The wings of a survey drone plug onto a carbon tube that crosses the fuselage in a 27 mm sleeve. A frame stands against the sleeve's front. This part stands against its back and passes the fuselage's weight into it.

Heights are from the landing skid's sole:
- Sleeve axis at 210 mm, straight across.
- The shell is 1 mm ABS. Its inside is about 233 mm wide at 164 mm height and narrows a little above.
- The two wings lift with 340 N together at 4 g. The front frame takes half.
- Leads, a parachute strap and an autopilot pass or sit below the sleeve. Keep 160 mm of width clear below 190 mm. The strap is also tied round the sleeve, 76 mm right of the middle, with the front frame and this part inside its loop; the parachute's opening load goes to four eyes at the wing roots.
- A hatch above gives access, so stay below 230 mm.
- Bonded in place, dry inside the fuselage. One per aircraft, 100 a year.

The load has to get from the shell's two sides to a tube near the top, with the middle left open. That gives a bridge: a 28 mm high band across the fuselage, from 194 to 222 mm, with a leg at each end that runs down the shell to 164 mm.

The band covers nearly the whole back of the 27 mm sleeve, so the glue line runs along the tube from side to side. The legs lengthen the bond to the shell to 58 mm. With half of 340 N shared by two sides, each edge carries 85 N over 58 x 3 mm, about 0.5 MPa. Epoxy holds poorly on the ABS shell, so these edges are set in methacrylate adhesive, which bears that easily. Epoxy serves for the glue line on the sleeve, which is carbon.

The opening below is 190 mm wide, and its 24 mm corner radii avoid a sharp notch where leg meets band. It is laser-cut from 3 mm plywood, which is light, bonds well and needs no tool. The outer edge follows the shell with 0.18 mm left for glue.

The part in CadQuery (millimetres):

```python
"""Wing beam, lying flat: x runs across the fuselage, y is the height above the skid's sole, and the face at z = 3 goes against the sleeve."""

import functools
from math import cos, hypot, radians, sin, sqrt, tan
import cadquery as cq

BODY_WALL = 1.0
BOND = 0.18
PLY = 3
BODY_ROWS = [
    (80, 54, 38, 149, 2.3, 2.3), (156, 78, 25, 184, 2.6, 2.7), (250, 98, 16, 215, 3.1, 3.6), (354, 109, 9, 234, 3.7, 4.4),
    (478, 116, 4, 248, 3.8, 4.6), (624, 118, 3, 256, 3.8, 4.6), (790, 115, 8, 254, 3.8, 4.6), (957, 105, 24, 245, 3.8, 4.6),
    (1144, 85, 49, 236, 3.8, 4.5), (1352, 56, 85, 231, 3.7, 4.3), (1560, 38, 116, 226, 3.6, 4.0), (1688, 33, 129, 221, 3.5, 3.7),
    (1820, 23, 140, 210, 3.0, 3.0),
]
BODY_DRAFT = 1.6  # back and belly fall away from the centre seam
NOSE_Z, NOSE_ROUND, LENGTH, TAIL_ROUND = 88, 80, 1832, 22
SPAR_Y = 592
SPAR_D = 27
WING_BEAM = SPAR_Y + SPAR_D / 2 + 0.05 + PLY
BEAM_Z = (194, 222)


def steps(a, b, count):
    return [a + (b - a) * k / count for k in range(count + 1)]


def blend(rows, s):
    """The values at station s on a smooth curve through the rows."""
    k = min(max(sum(r[0] <= s for r in rows) - 1, 0), len(rows) - 2)
    h = rows[k + 1][0] - rows[k][0]
    t = (s - rows[k][0]) / h

    def slope(i, c):
        j = min(max(i, 1), len(rows) - 2)
        (a, u), (b, v), (d, w) = ((r[0], r[c]) for r in rows[j - 1:j + 2])
        return (v - u) / (b - a) + ((w - v) / (d - b) - (v - u) / (b - a)) / (d - a) * (2 * rows[i][0] - a - b)

    return [(1 + 2 * t) * (1 - t) ** 2 * rows[k][c] + t * (1 - t) ** 2 * h * slope(k, c) + t * t * (3 - 2 * t) * rows[k + 1][c] + t * t * (t - 1) * h * slope(k + 1, c)
            for c in range(1, len(rows[0]))]


def beside(curve, k, inset):
    """The point of a plane curve at k, moved to its right."""
    (u, v), (u0, v0), (u1, v1) = curve(k), curve(k - 1e-4), curve(k + 1e-4)
    run = hypot(u1 - u0, v1 - v0)
    return u + inset * (v1 - v0) / run, v - inset * (u1 - u0) / run


@functools.cache
def body_row(y):
    """Half width, belly, back and fullness; nose and tail close round."""
    half, low, high, *full = blend(BODY_ROWS, max(y, NOSE_ROUND))
    if y < NOSE_ROUND:
        t, behind = y / NOSE_ROUND, blend(BODY_ROWS, NOSE_ROUND + 1)

        def nose(size, grown):
            rate = 2 * size * (grown - size) * NOSE_ROUND
            return sqrt((2 * size ** 2 - rate) * t + (rate - size ** 2) * t * t)

        return nose(half, behind[0]), NOSE_Z - nose(NOSE_Z - low, NOSE_Z - behind[1]), NOSE_Z + nose(high - NOSE_Z, behind[2] - NOSE_Z), *(2 + (n - 2) * t for n in full)
    edge = 0.8 * (TAIL_ROUND - sqrt(TAIL_ROUND ** 2 - max(y - LENGTH + TAIL_ROUND, 0) ** 2))
    return half - edge, low + edge, high - edge, *full


def body_point(y, angle, inset=0.0):
    """(x, z) on the section at y; the angle runs from the back (0) over the left side to the belly (180)."""
    def curve(a, y=y):
        half, low, high, below, above = body_row(y)
        s, c = sin(radians(a)), cos(radians(a))
        n = above if c > 0 else below
        r = (abs(s) ** n + abs(c) ** n) ** (-1 / n)
        return half * r * s, (low + high) / 2 + ((high - low) / 2 - half * r * s * tan(radians(BODY_DRAFT))) * r * c

    (x, z), (x1, z1), (x2, z2) = curve(angle), beside(curve, angle, 1), curve(angle, y + 0.05)
    taper = ((x2 - x) * (x1 - x) + (z2 - z) * (z1 - z)) / 0.05
    depth = inset * hypot(1, taper)
    return x + (x1 - x) * depth, z + (z1 - z) * depth


def section_points(aft, thickness, inset):
    """Half the outline, back to belly, of the largest flat plate of this thickness that stands inside the fuselage with its aft face at aft."""
    points = []
    for angle in steps(0, 180, 24):
        both = []
        for y in (aft, aft - thickness):
            x, z = body_point(y, angle, inset)
            both.append((hypot(x, z - sum(body_row(y)[1:3]) / 2), x * (0 < angle < 180), z))
        points.append(min(both)[1:])
    return points


side = section_points(WING_BEAM, PLY, BODY_WALL + BOND)
other = [(-x, y) for x, y in reversed(side)]
knots = list(range(len(side)))

section = (
    cq.Workplane("XY")
    .spline(side, parameters=knots)
    .spline(other, parameters=knots)
    .close()
    .extrude(PLY)
)

low, high = BEAM_Z[0] - 30, BEAM_Z[1]
bar = cq.Workplane("XY", origin=(0, (low + high) / 2, 0)).rect(300, high - low).extrude(PLY)
opening = (
    cq.Workplane("XY", origin=(0, low, 0))
    .rect(190, 60)
    .extrude(PLY)
    .edges("|Z")
    .fillet(24)
)

beam = section.intersect(bar).cut(opening)

result = beam
```
